Please design the underside cover of a toy quadcopter, which also holds its battery. Datum: centre of the frame's underside, Z up, mm; the floor is at Z -14.

The battery, 25.2 (X) x 44.8 (Y) x 12.5, slides up until its top meets Z 0. Each long flank has a recess 14.4 long and 1.1 deep, from a ledge at Z -1.5 down to a finger ledge at Z -10.9. A rib 1.2 wide stands 1.4 out of its -Y end at X -5, topping out at Z -2. A child pulls it out with at most 25 N; it must not fall out in flight or go home turned round.

Frame bosses, 3.2 across, end at Z -6.4 at (±15.8, 11.4), (-15.8, -11.4) and (15.8, -13), for 1.4 x 4 screws with 2.7 heads. A power button, 3.4 across under a 4.6 flange at Z -3.5, sits at (16.4, 16.4). Keep the sides clear of four 46 air ducts, 40 out on the axes. 100,000 a year.

The latch decides this part. It must flex at every battery change and stay light, so I mould it in ABS with the springs built in.

The bay clears the battery by 0.25 mm a side. Over a 16 mm finger scallop in each flank lies a level tongue, 14.8 mm long and 1.7 mm thick. Its catch reaches 0.7 mm under the upper ledge. Strain on passing is 1.5 x 1.7 x 0.75 / 13² = 1.1%. The catch's 45 degree upper face lets a pull release it; the force is to be tested against 25 N.

A 2.4 mm slot in the -Y wall admits the battery's rib, and a turned battery stops on the wall opposite. The bowl is 9.5 mm deep, which leaves 4.5 mm to the floor, and its cheeks stay 0.2 mm outside the ducts. The bay's ends do reach under two of them, as the battery is longer than the gap. The cheeks are hollow except at the screw pads and the button's guide.

The model, in CadQuery:

```python
"""Belly."""

import math
import cadquery as cq

ROTOR_R = 40  # four rotor axes, evenly spaced round the centre line
WALL = 1
DRAFT = 1
SEAT_DRAFT = 0.5
PLAY = 0.25  # a side, between mouldings that move
FIT = 0.1  # a side, between mouldings that locate each other
DUCT_D = 46
CLEAR_D = 1.6
BOSS_D = 3.2
COUNTERBORE_D = 3.2
BELLY_SCREW_X, BELLY_SCREW_Y, BELLY_BOSS_L = 15.8, 11.4, 6.4
BELLY_SCREW_SHIFT = 1.6  # one boss stands out of line, so that the belly fits one way only
PACK_L = 44.8
PACK_W = 25.2
PACK_CORNER = 0.8
KEY_X = -5
KEY_DROP = 2
BOWL_R, BOWL_FLAT_R, BELLY_DEPTH = 30, 14.5, 9.5
BAY_WALL, BAY_END, MOUTH_LEAD = 1.1, 1.3, 0.5  # inside the cheeks, where it stands free, and the lead-in of its mouth
DUCT_MARGIN = 0.2  # the belly's cheeks stay this far outside the ducts; the battery is longer than the gap between them, so its ends lie under two ducts
SCALLOP_W, SCALLOP_TOP, SCALLOP_WALL, SCALLOP_DRAFT = 16, -4.5, 1.3, 4  # finger room at each flank of the battery
TONGUE_L, TONGUE_T, TONGUE_TOP = 14.8, 1.7, -0.4  # a level spring over each scallop
CATCH_W, CATCH_OUT, CATCH_Z, CATCH_LAND, CATCH_SLOPE = 3.6, 1, -2.15, 0.4, 45  # reaches 0.7 under the battery's ledge
KEY_SLOT_W = 2.4
SCREW_PAD_W, SPIGOT = 5.2, 0.5
BUTTON_XY = 16.4
BUTTON_D = 3.4
FLANGE_Z = -3.5
DUCT_R = DUCT_D / 2
BAY_W, BAY_L = PACK_W + 2 * PLAY, PACK_L + 2 * PLAY
BELLY_SCREWS = [(x * BELLY_SCREW_X, y * BELLY_SCREW_Y - (BELLY_SCREW_SHIFT if (x, y) == (1, -1) else 0)) for x in (-1, 1) for y in (-1, 1)]


def lean(height, angle=DRAFT):
    """How far a drafted wall leans over that height."""
    return height * math.tan(math.radians(angle))


def drafted(width, length, height, angle, corner=0):
    """A block from z = 0 to that height, up or down, whose walls spread by the angle on the way."""
    spread = lean(abs(height), angle)
    start = cq.Sketch().rect(width, length)
    end = cq.Sketch().rect(width + 2 * spread, length + 2 * spread)
    if corner:
        start = start.vertices().fillet(corner)
        end = end.vertices().fillet(corner + spread)
    return cq.Workplane("XY").placeSketch(start, end.moved(cq.Location(cq.Vector(0, 0, height)))).loft(ruled=True)


def bowl(inset):
    """The belly's bowl, cut back from the four ducts; inset gives the room inside it."""
    reach = BOWL_R - BOWL_FLAT_R
    arc = (reach**2 + BELLY_DEPTH**2) / (2 * BELLY_DEPTH) - inset
    floor = inset - BELLY_DEPTH
    brim = BOWL_FLAT_R + math.sqrt(arc**2 - (arc + floor) ** 2)
    clear = DUCT_R + DUCT_MARGIN + inset
    body = (
        cq.Workplane("XZ")
        .moveTo(brim, 0)
        .lineTo(0, 0)
        .lineTo(0, floor)
        .lineTo(BOWL_FLAT_R, floor)
        .tangentArcPoint((brim, 0), relative=False)
        .close()
        .revolve(360, (0, 0), (0, 1))
    )
    duct = cq.Solid.makeCone(clear + lean(2 * BELLY_DEPTH), clear, 2 * BELLY_DEPTH, cq.Vector(0, 0, -2 * BELLY_DEPTH))
    ducts = cq.Workplane("XY").polarArray(ROTOR_R, 0, 360, 4).eachpoint(lambda loc: duct.moved(loc))
    return body.cut(ducts)


def bay_room():
    """The battery's room; it widens from the catches toward its mouth, which has a lead-in."""
    lead = drafted(BAY_W, BAY_L, -MOUTH_LEAD - FIT, 45, PACK_CORNER).translate((0, 0, MOUTH_LEAD + FIT - BELLY_DEPTH))
    upper = drafted(BAY_W, BAY_L, -CATCH_Z, 0, PACK_CORNER).translate((0, 0, CATCH_Z))
    lower = drafted(BAY_W, BAY_L, -BELLY_DEPTH, SEAT_DRAFT, PACK_CORNER).translate((0, 0, CATCH_Z))
    return lower.union(upper).union(lead)


def bay_cuts():
    """The finger scallops through both flanks, and the slot for the battery's key in the front wall."""
    top = SCALLOP_W / 2
    foot = top + lean(BELLY_DEPTH, SCALLOP_DRAFT)
    scallop = (
        cq.Workplane("YZ")
        .polyline([(-foot, SCALLOP_TOP - BELLY_DEPTH), (foot, SCALLOP_TOP - BELLY_DEPTH), (top, SCALLOP_TOP), (-top, SCALLOP_TOP)])
        .close()
        .extrude(BOWL_R, both=True)
    )
    slot = drafted(KEY_SLOT_W, 4 * BAY_WALL, -BELLY_DEPTH, SCALLOP_DRAFT).translate((KEY_X, -BAY_L / 2, PLAY - KEY_DROP))
    return scallop.union(slot)


def tongue():
    """The right flank's spring, rooted at the scallop's front wall; its catch has a ramp above and a long lead-in below."""
    side, root = BAY_W / 2, -SCALLOP_W / 2
    slant = lean(TONGUE_TOP - SCALLOP_TOP, SEAT_DRAFT)
    spring = (
        cq.Workplane("XZ", origin=(0, root - WALL / 2, 0))
        .polyline([(side + slant, SCALLOP_TOP), (side + TONGUE_T, SCALLOP_TOP), (side + TONGUE_T - slant, TONGUE_TOP), (side + slant, TONGUE_TOP), (side, CATCH_Z)])
        .close()
        .extrude(-TONGUE_L - WALL / 2)
    )
    back, tip = side + FIT, side - CATCH_OUT
    catch = (
        cq.Workplane("XZ", origin=(0, root + TONGUE_L, 0))
        .polyline([(back, SCALLOP_TOP), (back, CATCH_Z + lean(back - tip, CATCH_SLOPE)), (tip, CATCH_Z), (tip, CATCH_Z - CATCH_LAND)])
        .close()
        .extrude(CATCH_W)
    )
    return spring.union(catch)


def guide_plan(radius):
    """The outline of the button's guide, which runs into the bay's wall."""
    return (
        cq.Sketch()
        .segment((BAY_W / 2, BUTTON_XY - radius), (BUTTON_XY, BUTTON_XY - radius))
        .arc((BUTTON_XY, BUTTON_XY - radius), (BUTTON_XY + radius, BUTTON_XY), (BUTTON_XY, BUTTON_XY + radius))
        .segment((BUTTON_XY, BUTTON_XY + radius), (BAY_W / 2, BUTTON_XY + radius))
        .segment((BAY_W / 2, BUTTON_XY + radius), (BAY_W / 2, BUTTON_XY - radius))
        .assemble()
    )


pad_top = SPIGOT - BELLY_BOSS_L
belly = bowl(0).union(drafted(BAY_W + 2 * BAY_END, BAY_L + 2 * BAY_END, -BELLY_DEPTH, -SEAT_DRAFT, PACK_CORNER + BAY_END))

# the two cheeks are hollow but for the screw pads and the button's guide
hollow = (
    bowl(WALL)
    .cut(drafted(BAY_W + 2 * BAY_WALL - FIT, BAY_L, -BELLY_DEPTH, SEAT_DRAFT))
    .cut(drafted(2 * BOWL_R, SCALLOP_W + 2 * SCALLOP_WALL, -BELLY_DEPTH, SEAT_DRAFT))
)
for x, y in BELLY_SCREWS:
    pad_l = abs(y) + SCREW_PAD_W / 2
    pad = (
        cq.Workplane("XY", origin=(x, math.copysign(pad_l / 2, y), pad_top))
        .rect(2 * SCREW_PAD_W, pad_l)
        .extrude(-BELLY_DEPTH)
    )
    hollow = hollow.cut(pad)
guide = BUTTON_D / 2 + PLAY + WALL
hollow = hollow.cut(
    cq.Workplane("XY", origin=(0, 0, FLANGE_Z))
    .placeSketch(guide_plan(guide), guide_plan(guide + lean(BELLY_DEPTH)).moved(cq.Location(cq.Vector(0, 0, -BELLY_DEPTH))))
    .loft(ruled=True)
)
belly = belly.cut(hollow)

# the battery bay, with a scallop in each flank and a tongue in the room above it
belly = belly.cut(bay_room()).cut(bay_cuts())
tongue_room = drafted(2 * BOWL_R, SCALLOP_W, -SCALLOP_TOP, SEAT_DRAFT).translate((0, 0, SCALLOP_TOP))
belly = belly.cut(tongue_room.intersect(bowl(WALL)))
belly = belly.union(tongue()).union(tongue().rotate((0, 0, 0), (0, 0, 1), 180))

belly = (
    belly.cut(cq.Workplane("XY").pushPoints(BELLY_SCREWS).circle(CLEAR_D / 2).extrude(-BELLY_DEPTH))
    .cut(cq.Workplane("XY", origin=(0, 0, -BELLY_BOSS_L)).pushPoints(BELLY_SCREWS).circle(BOSS_D / 2 + FIT / 2).extrude(SPIGOT))
    .cut(cq.Workplane("XY", origin=(0, 0, -BELLY_BOSS_L - WALL)).pushPoints(BELLY_SCREWS).circle(COUNTERBORE_D / 2).extrude(-BELLY_DEPTH))
)
button_hole = cq.Solid.makeCone(
    BUTTON_D / 2 + PLAY + lean(BELLY_DEPTH, SEAT_DRAFT),
    BUTTON_D / 2 + PLAY,
    BELLY_DEPTH,
    cq.Vector(BUTTON_XY, BUTTON_XY, FLANGE_Z - BELLY_DEPTH),
)
belly = belly.cut(cq.Workplane(obj=button_hole))

result = belly
```
